- Drives the accelerator pump of a carburettor from the throttle shaft.
- Datum: shaft axis, seen from the cable end, throttle shut. The shaft turns 80° anticlockwise to open.
- Follower: a steel lever 2.5 mm thick, pivoted at (39, 23), with a foot of 3 mm radius. The foot's centre starts at (11.25, -2.7) and must move about 4 mm to the right by full throttle. It presses with up to 7 N.
- Shaft: 8 mm, with one flat 3 mm from the axis facing 280° over the last 4.5 mm of its end.
- A 12 mm washer closes the shaft's end. The lever's middle runs 2 mm inside that washer.
- The barrel's bearing boss is 21 mm from the washer. A wave washer, 0.6 mm high when fitted, lies against the boss and pushes outward with 6 N.
- No lubrication; petrol vapour, -30 to 100 °C.
- Yearly number: 30,000.

A dry cam under 7 N against a steel edge suits acetal, which slides without oil and stands petrol. Moulding gives cam, hub and drive flat in one shot.

The cam is a plain disc of 10.5 mm radius, set 3.5 mm off the shaft. Its centre swings from 40° on one side of straight down to 40° on the other, so the disc moves 2 x 3.5 x sin 40° = 4.5 mm sideways, with no corner to ride over. The foot also sinks on its lever's arc, so it gains about 4.0 mm.

The disc is 4 mm thick, which leaves 0.75 mm each side of the lever. A hub carries it on to 20.4 mm in all, filling the space up to the wave washer. That washer holds the cam against the end washer, so no screw clamps the plastic.

Only the disc's 4 mm has the flat; the hub's bore is round and opens with draft. The edge gate is on the part of the rim that the lever never touches.

The model, in CadQuery:

```python
"""Pump cam."""

from math import cos, radians, sin, sqrt, tan
import cadquery as cq


def polar(r, angle):
    return r * cos(radians(angle)), r * sin(radians(angle))


SHAFT_D = 8
CAM_FLAT = 3
END_X = 34.5
THRUST_GAP = 0.6  # height of the fitted wave washer
SHUT = 10
SWING = 80
PUMP_X = -53.5
CAM_R, CAM_OFF, CAM_T = 10.5, 3.5, 4


def d_hole(angle, d, flat, depth):
    """The hole for a shaft with a flat that looks along the angle."""
    r, x = d / 2 + 0.03, flat + 0.05
    y = sqrt(r**2 - x**2)
    return (
        cq.Workplane("XY")
        .moveTo(x, -y)
        .lineTo(x, y)
        .threePointArc((-r, 0), (x, -y))
        .close()
        .extrude(depth)
        .rotate((0, 0, 0), (0, 0, 1), angle)
    )


FLAT_ANGLE = 270 + SHUT  # the way that the shaft's flat looks
CAM_X = PUMP_X + CAM_T / 2
SHAFT_END = CAM_X - CAM_T
CAM_CENTRE = polar(CAM_OFF, -90 - SWING / 2)

end = -END_X - THRUST_GAP - SHAFT_END
bore_r = SHAFT_D / 2 + 0.08

sleeve = (
    cq.Workplane("XZ")
    .polyline([(0, CAM_T), (6.2, CAM_T), (5.9, end), (0, end)])
    .close()
    .revolve(360, (0, 0), (0, 1))
)
bore = (
    cq.Workplane("XZ")
    .polyline([(0, CAM_T), (bore_r, CAM_T), (bore_r + (end - CAM_T) * tan(radians(0.5)), end), (0, end)])
    .close()
    .revolve(360, (0, 0), (0, 1))
)
cam = (
    cq.Workplane("XY")
    .center(*CAM_CENTRE)
    .circle(CAM_R)
    .extrude(CAM_T, taper=0.5)
    .union(sleeve)
    .cut(bore)
    .cut(d_hole(FLAT_ANGLE, SHAFT_D + 0.1, CAM_FLAT, CAM_T))
)

result = cam
```
